A toy dog's coin door covers an opening in its curved chest, 38 mm wide, and must swing down 90° without coming off. Take the hinge line as datum: a 2 mm steel pin across the belly, held in two eyes 28.4 mm apart. The opening starts 2.7 mm ahead of it and ends 27.3 mm above it. Behind the pin the belly leaves a housing 4.8 mm high and, at its mouth, 4.6 mm deep. Its front sill, 1.4 mm ahead of the pin near the eyes, 1.6 mm at the middle, and from 2.6 mm above it, can stop the open door. At the top centre a slot 10.5 mm wide runs into the chest, rising rearward at 42°. Its ceiling steps up 1 mm behind an edge 41.3 mm ahead of and 33.4 mm above the pin. One finger opens the door. It bears 4.5 N of coins, and 0.45 N m when forced past open. 20,000 a year.

The door must follow the chest, latch itself and stay on, so I mould panel, hinge and latch as one piece of ABS. The panel lies on the chest with a 0.15 mm gap, about 2 mm thick and 44 mm wide, and so overlaps the opening by 3 mm a side.

A 28 mm knuckle fills the space between the eyes. Its heel reaches 4.3 mm back, and swings up against the sill at 90°. Forced with 0.45 N m, it presses there with about 0.45 / 0.0035 = 130 N. The sill's draft lets the heel's two ends touch first. If only 5 mm at each end bears, 1.7 mm high, that is 130 / 17 = 8 MPa, and ABS stands about 40.

The latch is a hairpin, about 9 mm wide, with a 1.1 mm upper leg. Its 1 mm barb hooks behind the ceiling's edge by 0.8 mm. The 2.2 mm gap lets a finger free it, and the thicker lower leg ends the stroke before the spring is overbent. I lay the hairpin along the mould's opening direction, so its gap needs no slide. Only the hinge hole takes side pins.

CAD program (CadQuery, mm):

```python
"""Hatch. Built about the neck's axes: x runs along the latch, rearward and up at 42 degrees, and z across the dog. The hinge line lies at x = -12.1, y = -76.3."""

import math
import cadquery as cq

TORSO_ROWS = (
    (104.5, 89, 105.5, 110, 13, 2.5, 2.5, 0),
    (97, 77.5, 99, 122.5, 26, 2.9, 2.7, 0),
    (84, 71.5, 84, 128.5, 31, 3.3, 3, 0),
    (64, 68.5, 64, 127.5, 31.5, 3.3, 3.2, 0),
    (44, 66, 44, 126, 31, 3.4, 3.3, 0),
    (35, 65.5, 34, 125.5, 31, 3.4, 3.3, 0),
    (33.5, 64.5, 32, 127.5, 35, 3.8, 3.5, 0),
    (29.5, 63, 28, 132, 40, 4.3, 3.7, 0.1),
    (15, 63.2, 18, 132.5, 42, 4.7, 3.8, 0.15),
    (-4, 63.6, 9, 132, 42, 4.6, 3.8, 0.15),
    (-17, 69, 4, 132, 41, 4.1, 3.6, 0.15),
    (-22, 78, 1, 132, 40, 3.6, 3.2, 0.15),
    (-24, 87, -1.5, 132.5, 38, 3, 2.8, 0.15),
    (-28, 96, -3, 133.5, 31, 2.3, 2.3, 0.1),
    (-36.5, 104, -4, 134.5, 23, 2, 2, 0),
    (-41.5, 109.5, -8.5, 139.5, 22, 2, 2, 0),
)
DRAFT, RIB_DRAFT = 1, 0.75
PLAY = 0.1
FAR = 45  # beyond any half shell
NECK_ANGLE = 42
NECK = cq.Location((-28, 128, 0), (0, 0, 1), NECK_ANGLE)
HATCH_W, HATCH_T, HATCH_TOP, HATCH_R, HATCH_END = 44, 2.2, 93.5, 8, 11.3
HINGE = (14, 63.2)
KNUCKLE_D = 4.4
KNUCKLE_W = 28
HINGE_EYE = 2.2
HATCH_LUG_Z, HATCH_LUG_Y, HEEL_L, HEEL_Y = 8, -2.6, 4.3, (-1, 1.4)
LATCH_W, LATCH_T, LATCH_GAP, LATCH_Y, LATCH_ROOT, LATCH_TIP = 9.3, 1.1, 2.2, -24, -12, -25.8  # about the neck's axes
LATCH_MIDDLE = LATCH_Y - LATCH_T - LATCH_GAP / 2
CATCH_X = -20.4
BARB = 1
LATCH_FOOT_T = 1.6


def skin_point(rows, along, angle):
    """A point of the smooth surface that the rows steer as a B-spline; each rib is a superellipse."""
    k = min(int(along), len(rows) - 4)
    u = along - k
    weights = ((1 - u) ** 3, 3 * u**3 - 6 * u**2 + 4, -3 * u**3 + 3 * u**2 + 3 * u + 1, u**3)
    ax, ay, bx, by, half, full_a, full_b, shift = (sum(w * v for w, v in zip(weights, column)) / 6 for column in zip(*rows[k : k + 4]))
    c, s = math.cos(angle), math.sin(angle)
    full = (full_a * (1 + c) + full_b * (1 - c)) / 2
    reach = (abs(c) ** full + abs(s) ** full) ** (-1 / full)
    a = (1 + c * reach + shift * (1 - (c * reach) ** 2)) / 2
    return cq.Vector(bx + (ax - bx) * a, by + (ay - by) * a, half * s * reach)


def skin(rows, inset=0, open_end=False, draft=DRAFT, around=40):
    """The solid lofted through the rows, less a wall of inset. Its ends are domed; its sides lean in from the parting by the draft."""
    pole = lambda r: ((r[0] + r[2]) / 2, (r[1] + r[3]) / 2) * 2 + (0, *r[5:])
    beyond = lambda end, before: tuple(2 * a - b for a, b in zip(end, before))
    rows = (pole(rows[0]), *rows) + (() if open_end else (pole(rows[-1]),))
    spans, tip, step = len(rows) - 1, 0.12, 0.02
    rows = (beyond(rows[0], rows[1]), *rows, beyond(rows[-1], rows[-2]))
    first, last, count = tip, spans - (step if open_end else tip), 3 * spans
    middle = (skin_point(rows, spans / 2, 0) + skin_point(rows, spans / 2, math.pi)) * 0.5
    normal = lambda t, a: (skin_point(rows, t + step, a) - skin_point(rows, t - step, a)).cross(skin_point(rows, t, a + step) - skin_point(rows, t, a - step)).normalized()
    outward = math.copysign(1, normal(spans / 2, 1).dot(skin_point(rows, spans / 2, 1) - middle))
    ribs = []
    for i in range(count + 1):
        along, points = first + (last - first) * i / count, []
        for j in range(around):
            angle = 2 * math.pi * (j / around + 0.6)
            p, n = skin_point(rows, along, angle), normal(along, angle) * outward
            lean_in = math.tan(math.radians(draft)) * (math.hypot(p.z, 1) - 1)
            points.append(p - n * inset - cq.Vector(n.x, n.y, 0) * lean_in)
        if i in (0, count):
            centre = sum(points, cq.Vector()) * (1 / around)
            rib = points[round(0.4 * around)] - points[round(0.9 * around)]
            square = cq.Vector(-rib.y, rib.x, 0).normalized()
            points = [p - square * (p - centre).dot(square) for p in points]
        ribs.append([*points, points[0]])
    side = cq.Face.makeSplineApprox(ribs, tol=0.02, minDeg=3, maxDeg=3)
    ends = [
        cq.Face.makeFromWires(cq.Wire.assembleEdges([e]))
        for e in side.Edges()
        if (e.startPoint() - e.endPoint()).Length < 1e-4
    ]
    return cq.Solid.makeSolid(cq.Shell.makeShell([side, *ends]))


def torso_skin(inset=0):
    return cq.Workplane(obj=skin(TORSO_ROWS, inset, open_end=True))


def lean(height):
    return abs(height) * math.tan(math.radians(RIB_DRAFT))


def hairpin(width, middle=LATCH_MIDDLE):
    """The outline of a U that is so wide at the latch's tip, and closes in toward its round end."""
    r = width / 2 - 1.5 * lean(LATCH_ROOT - LATCH_TIP)
    return (
        cq.Workplane("XY")
        .moveTo(LATCH_ROOT, middle + r)
        .lineTo(LATCH_TIP, middle + width / 2)
        .lineTo(LATCH_TIP, middle - width / 2)
        .lineTo(LATCH_ROOT, middle - r)
        .threePointArc((LATCH_ROOT + r, middle), (LATCH_ROOT, middle + r))
        .close()
    )


def latch_sides():
    return (
        cq.Workplane("YZ", origin=(LATCH_TIP - 10, LATCH_MIDDLE, 0))
        .rect(16, LATCH_W)
        .extrude(10 - LATCH_TIP, taper=RIB_DRAFT)
    )


r = KNUCKLE_D / 2

# The plate, about the torso's axes
outline = (
    cq.Workplane("YZ", origin=(HINGE[0] - 0.5, 0, 0))
    .center(HATCH_TOP - FAR / 2, 0)
    .rect(FAR, HATCH_W)
    .extrude(-FAR - HINGE[0])
    .edges("|X")
    .fillet(HATCH_R)
)
hatch = torso_skin(-HATCH_T).intersect(outline).cut(torso_skin(-1.5 * PLAY))
for z in (KNUCKLE_W / 2, -KNUCKLE_W / 2 - HATCH_W / 2):
    hatch = hatch.cut(cq.Workplane("XY", origin=(HATCH_END, 50, z)).box(FAR - HATCH_END, 20, HATCH_W / 2, centered=False))

# Hinge: the knuckle with its two lugs, and the heel that stops it open
hinge = cq.Workplane("XY", origin=(*HINGE, 0))
knuckle = hinge.circle(r).extrude(KNUCKLE_W / 2, both=True)
heel = cq.Workplane("XY", origin=(HINGE[0], HINGE[1] + HEEL_Y[0], 0)).box(
    HEEL_L, HEEL_Y[1] - HEEL_Y[0], KNUCKLE_W, centered=(False, False, True)
)
web = (
    cq.Workplane("XY", origin=(*HINGE, 0))
    .transformed(rotate=(0, 0, NECK_ANGLE))
    .polyline([(0, 0), (0.3, r - PLAY), (-r - 1, r)])
    .close()
    .extrude(KNUCKLE_W / 2, both=True)
)
hatch = hatch.union(knuckle).union(heel).union(web)
for z in (HATCH_LUG_Z, -KNUCKLE_W / 2):
    hatch = hatch.union(
        cq.Workplane("XY", origin=(*HINGE, z))
        .polyline([(-r, -1), (-1, HATCH_LUG_Y), (1, HATCH_LUG_Y), (r + 0.7, HEEL_Y[0])])
        .close()
        .extrude(KNUCKLE_W / 2 - HATCH_LUG_Z)
    )
hatch = hatch.cut(cq.Workplane("XY", origin=(*HINGE, 0)).circle(HINGE_EYE / 2).extrude(HATCH_W, both=True))
hatch = cq.Workplane(obj=hatch.val().moved(NECK.inverse))

# Latch: a hairpin spring with a barb and a finger tab; its thicker foot ends the tab's stroke
slot_y = LATCH_MIDDLE - LATCH_GAP / 2 - 0.3
slot = cq.Workplane("XY", origin=(LATCH_TIP - 3, slot_y, 0)).box(
    LATCH_ROOT - LATCH_TIP + 3, LATCH_Y + 3 - slot_y, LATCH_W + 1, centered=(False, False, True)
)
foot_end = (
    cq.Workplane("XY")
    .center(CATCH_X - 3.8 - FAR / 2, LATCH_MIDDLE - FAR / 2)
    .rect(FAR, FAR)
    .extrude(2 * LATCH_W, both=True)
)
barb = (
    cq.Workplane("XY")
    .polyline([
        (CATCH_X, LATCH_Y - LATCH_T / 2),
        (CATCH_X + 4.5, LATCH_Y - LATCH_T / 2),
        (CATCH_X + 0.7, LATCH_Y + BARB),
        (CATCH_X, LATCH_Y + BARB),
    ])
    .close()
    .extrude(LATCH_W, both=True)
)
latch = (
    hairpin(LATCH_GAP + LATCH_T + LATCH_FOOT_T, LATCH_MIDDLE + (LATCH_T - LATCH_FOOT_T) / 2)
    .extrude(LATCH_W, both=True)
    .cut(foot_end)
    .union(barb)
    .cut(hairpin(LATCH_GAP).extrude(2 * LATCH_W, both=True))
    .intersect(latch_sides())
)

result = hatch.cut(slot).union(latch)
```
